Requirements for the rod that keeps a palletizing robot's wrist level:
- It joins two parallel 25 mm pins, 800 mm apart.
- On each pin run two taper bearings 30205 (52 × 16.25), a 2 mm circlip between them, and a 52 × 7 lip seal at each end.
- Between the pin's boss and its cap there are 53.5 mm.
- Greatest pull: 3 kN, with the forearm at its highest.
- With the forearm hanging, a 22 mm post passes 48 mm from the line between the pins, near mid-length.
- It rides at the end of the arm, so its mass counts.
- Dusty hall, two shifts a day.
- 300 a year.

The pull is small, so the bearings and the post settle the shape. The eyes are 52 mm long: 34.5 for bearings and circlip, 14 for two seals, and a little room. Each is 68 mm across, which leaves 8 mm of wall round the 52 mm bore. The cups are pressed in against a circlip in a groove at mid-length.

Between the eyes runs an I-section, 34 mm wide with an 8 mm web and 7 mm rims. It narrows from the eyes to 36 mm high, so the post clears it by 48 − 11 − 18 = 19 mm. Its area there is about 650 mm², and 3 kN gives 5 MPa.

Aluminium A356 keeps it light. The open I-section comes out of a sand mould without a core. Two tooling holes in the web hold the link while both eyes are faced and bored.

The model, in build123d:

```python
"""Upper link."""

import math
from types import SimpleNamespace as Sizes
from build123d import *

FOREARM_LENGTH = 800
DRAFT, POCKET_DRAFT = 1.5, 2.5  # degrees
STOCK = 3  # on every cast face that is machined
LEAD = 1  # lead-in of seats
DRILL_POINT = 140
ROD_BEARING = Sizes(bore=25, od=52, width=16.25, cone=15, cup=13, roller=6.3, rollers=16, apex=-83, seal=(35, 52, 7))
CLIP_GROOVE = 2.15
CLIP_RISE = 3
ROD_SEAT = ROD_BEARING.od - 0.04


def top(z):
    return Plane((0, 0, z), (1, 0, 0), (0, 0, 1))


def under(z):
    return Plane((0, 0, z), (1, 0, 0), (0, 0, -1))


def outline(*corners):
    """A flat face through corners (x, y) or (x, y, radius)."""
    with BuildSketch() as flat:
        Polygon(*[c[:2] for c in corners], align=None)
        for x, y, *radius in corners:
            if any(radius):
                fillet(flat.vertices().sort_by_distance((x, y, 0))[0], radius[0])
    return flat.face()


def disc(r, at=(0, 0)):
    return Face(Wire.make_circle(r, Plane((*at, 0))))


def tapered(face, start, end, draft, edge=0):
    """The face drawn from z = start to end, narrowing by the draft, with a round edge at the end."""
    side = Solid.extrude_taper(face if face.normal_at().Z > 0 else -face, (0, 0, abs(end - start)), draft)
    if side.center().Z < 0:
        side = side.mirror(Plane.XY)
    if edge:
        side = side.fillet(edge, side.faces().sort_by(Axis.Z)[-1].edges())
    return Pos(0, 0, start) * (side if end > start else side.mirror(Plane.XY))


def slab(face, low, high, parting, edge=0, draft=DRAFT):
    """A cast form from z = low to high: the face is its widest outline, at the parting; its free ends have round edges."""
    sides = [tapered(face, parting, end, draft, edge) for end in (low, high) if end != parting]
    return sides[0].fuse(sides[1]) if sides[1:] else sides[0]


def pocket(face, floor, mouth, corner=4):
    """The room of a cast pocket, with draft and a round root."""
    return tapered(face, mouth, floor, POCKET_DRAFT, corner)


def lathed(*corners):
    """The solid of a half section (r, z) or (r, z, radius) about Z."""
    return Solid.revolve(Plane.XZ * outline(*corners), 360, Axis.Z)


def cut(plane, points, tool):
    """Takes the tool out of the piece in hand at each point of the plane."""
    add([Location(plane) * Pos(*point) * tool for point in points], mode=Mode.SUBTRACT)


def faced(plane, points, d, height=STOCK + 3):
    cut(plane, points, Solid.make_cylinder(d / 2, height))


def seat(plane, points, d, depth, lead=LEAD):
    """A bored seat with a flat floor and a lead-in."""
    cut(plane, points, lathed((0, 0), (d / 2 + lead, 0), (d / 2, -lead), (d / 2, -depth), (0, -depth)) if lead else Solid.make_cylinder(d / 2, depth, under(0)))


def point_of(d):
    return d / 2 / math.tan(math.radians(DRILL_POINT / 2))


def drilled(plane, points, d, depth):
    cut(plane, points, lathed((0, 0), (d / 2, 0), (d / 2, -depth), (0, -depth - point_of(d))))


EYE_R = 34
WEB_HOLE = 5.5


def sharp_corners(face):
    edges = face.outer_wire().order_edges()
    return [face.vertices().sort_by_distance(b @ 0)[0] for a, b in zip(edges, [*edges[1:], edges[0]]) if (a % 1).get_angle(b % 0) > 1]


ROD_EYE, ROD_SHANK, ROD_WEB, ROD_RIM = 52, 34, 8, 7
UPPER_LINK = [(-5, -32, 8), (105, -18, 300), (FOREARM_LENGTH - 105, -18, 300), (FOREARM_LENGTH + 5, -32, 8), (FOREARM_LENGTH + 5, 32, 8), (FOREARM_LENGTH - 105, 18, 300), (105, 18, 300), (-5, 32, 8)]


def rod_casting(corners, length):
    rim, eyes = outline(*corners), [(0, 0), (length, 0)]
    with BuildSketch() as flute:
        add(rim)
        offset(amount=-ROD_RIM)
        with Locations(*eyes):
            Circle(EYE_R + 5, mode=Mode.SUBTRACT)
    bay = flute.face().fillet_2d(5, sharp_corners(flute.face()))
    with BuildPart() as rod:
        add(slab(rim, -ROD_SHANK / 2, ROD_SHANK / 2, 0, 2.5))
        add([pocket(bay, side * ROD_WEB / 2, side * (ROD_SHANK / 2 + 1), 3) for side in (-1, 1)], mode=Mode.SUBTRACT)
        add([slab(disc(EYE_R + 0.5, at), -ROD_EYE / 2 - STOCK, ROD_EYE / 2 + STOCK, 0) for at in eyes])
    return rod.part


def rod_tooling(length):
    """A tooling hole in the web beside each eye"""
    return [(EYE_R + 16, 0), (length - EYE_R - 16, 0)]


corners = UPPER_LINK
length = FOREARM_LENGTH

eyes = [(0, 0), (length, 0)]
with BuildPart() as bar:
    add(rod_casting(corners, length))
    for plane in (top(ROD_EYE / 2), under(-ROD_EYE / 2)):
        faced(plane, eyes, 80)
        seat(plane, eyes, ROD_SEAT, ROD_EYE / 2 + 1)
    faced(top(-CLIP_GROOVE / 2), eyes, ROD_BEARING.od + CLIP_RISE, CLIP_GROOVE)
    drilled(top(ROD_WEB / 2), rod_tooling(length), WEB_HOLE, ROD_WEB)

result = bar.part
```
